- Magnet body of a spring-applied holding brake: its springs push an armature plate away, its coil pulls the plate back.
- Datum: the bracket face that it bolts to. A pilot of 40 stands 1.5 ahead of that face; three M4 screws on 76 at 45°, 165° and 285°.
- Coil: potted ring, 48.2 inside, 66.8 outside, 13.5 long; two 1.3 leads leave at 90°.
- Nine springs, 5.5 across, each 54 N at a fitted length of 13.15, bear on an armature 85 across, 0.15 ahead of the body.
- Three M3 screws on 76 at 15°, 135° and 255° hold the rest of the brake to its front, reaching 4.9 in.
- The coil must beat 503 N of spring force with the plate pulled in.
- A 35 mm bearing passes through the middle at assembly.
- Room: housing bore 89, 20 ahead of the datum.
- 5,000 a year.

The body is the magnet's iron, so it is mild steel, turned from a sawn slug, milled and zinc plated. It is 85 across and 18 long, with a 36 bore that lets the bearing through.

The coil pocket runs from 48 to 67 across and is 14 deep. That leaves an inner pole of about 760 mm², an outer one of about 1,660 mm², and a 4 floor. Pulling 503 N takes about 0.8 mWb: 1.1 T in the inner pole and 1.3 T in the floor, which soft steel carries.

The spring pockets are 13 deep, so with the 0.15 gap each spring sits at its 13.15. They share the 76 circle with both sets of screws, spaced so that none meet. A slot 5 wide and 4 deep in the front face lets the leads out at the top.

A 40 recess in the back, 2 deep, centres the body on the pilot without bottoming.

The model, in CadQuery:

```python
"""Brake body. Z = 0 is the front face, toward the armature; Z runs back to the bracket's face, the brief's datum, at 18.
Y is up, and angles run counter-clockwise from X as seen from the bracket."""

from math import cos, radians, sin, tan
import cadquery as cq

LEAD_IN = 0.5
TAP_DRILL = {3: 2.5, 4: 3.3, 5: 4.2, 6: 5}
CLEAR = {3: 3.4, 4: 4.5, 5: 5.5}
BRAKE_PILOT_D = 40
BRAKE_PILOT_L = 1.5
BRAKE_D = 85
BRAKE_BORE = 36
BRAKE_L = 18
BRAKE_PCD = 76
COIL_IN = 48
COIL_OUT = 67
COIL_DEPTH = 14
SPRINGS = 9
SPRING_POCKET = 5.8
SPRING_DEPTH = 13
SPRING_ANGLE, COLLAR_ANGLE, MOUNT_ANGLE = 110, 135, 165  # the leads leave at the top
LEAD_SLOT = 5
LEAD_SLOT_DEPTH = 4
COLLAR_THREAD = 7.5
COLLAR_DRILL = 9.5
EDGE = 0.3


def polar(r, angle):
    return r * cos(radians(angle)), r * sin(radians(angle))


def circle_of(pcd, count, first):
    return [polar(pcd / 2, first + 360 * k / count) for k in range(count)]


MOUNTS = circle_of(BRAKE_PCD, 3, MOUNT_ANGLE)
COLLARS = circle_of(BRAKE_PCD, 3, COLLAR_ANGLE)
SPRING_SEATS = circle_of(BRAKE_PCD, SPRINGS, SPRING_ANGLE)


def turned(points):
    """Radius and height of each corner, revolved about Z."""
    return cq.Workplane("XZ").polyline(points).close().revolve(360, (0, 0, 0), (0, 1, 0))


def tapped(size, thread, drill):
    """A tapped hole up from z = 0 that ends in the drill's point; the tap drill goes deeper than the thread."""
    r = TAP_DRILL[size] / 2
    return turned([(0, 0), (size / 2, 0), (size / 2, thread), (r, thread), (r, drill), (0, drill + r * tan(radians(20)))])


BRAKE_OUTSIDE = [(BRAKE_D / 2 - LEAD_IN, 0), (BRAKE_D / 2, LEAD_IN), (BRAKE_D / 2, BRAKE_L - LEAD_IN), (BRAKE_D / 2 - LEAD_IN, BRAKE_L)]
BRAKE_RECESS_AT = BRAKE_L - BRAKE_PILOT_L - 0.5
BRAKE_RECESS = [(BRAKE_PILOT_D / 2 + EDGE, BRAKE_L), (BRAKE_PILOT_D / 2, BRAKE_L - EDGE), (BRAKE_PILOT_D / 2, BRAKE_RECESS_AT), (BRAKE_BORE / 2, BRAKE_RECESS_AT)]  # the bracket's pilot centres it
BRAKE_MOUTH = [(BRAKE_BORE / 2 + EDGE, 0), (BRAKE_BORE / 2, EDGE)]

coil = cq.Workplane("XY").circle(COIL_OUT / 2).circle(COIL_IN / 2).extrude(COIL_DEPTH)
mounts = cq.Workplane("XY").pushPoints(MOUNTS).circle(CLEAR[4] / 2).extrude(BRAKE_L)
springs = cq.Workplane("XY").pushPoints(SPRING_SEATS).circle(SPRING_POCKET / 2).extrude(SPRING_DEPTH)
lead_slot = (
    cq.Workplane("XY")
    .center(0, BRAKE_PCD / 2)
    .rect(LEAD_SLOT, BRAKE_D - COIL_OUT + 4)
    .extrude(LEAD_SLOT_DEPTH)
)

body = turned([*BRAKE_MOUTH[::-1], *BRAKE_OUTSIDE, *BRAKE_RECESS]).cut(coil).cut(mounts)
collar_hole = tapped(3, COLLAR_THREAD, COLLAR_DRILL)
for x, y in COLLARS:
    body = body.cut(collar_hole.translate((x, y, 0)))

result = body.cut(springs).cut(lead_slot)
```
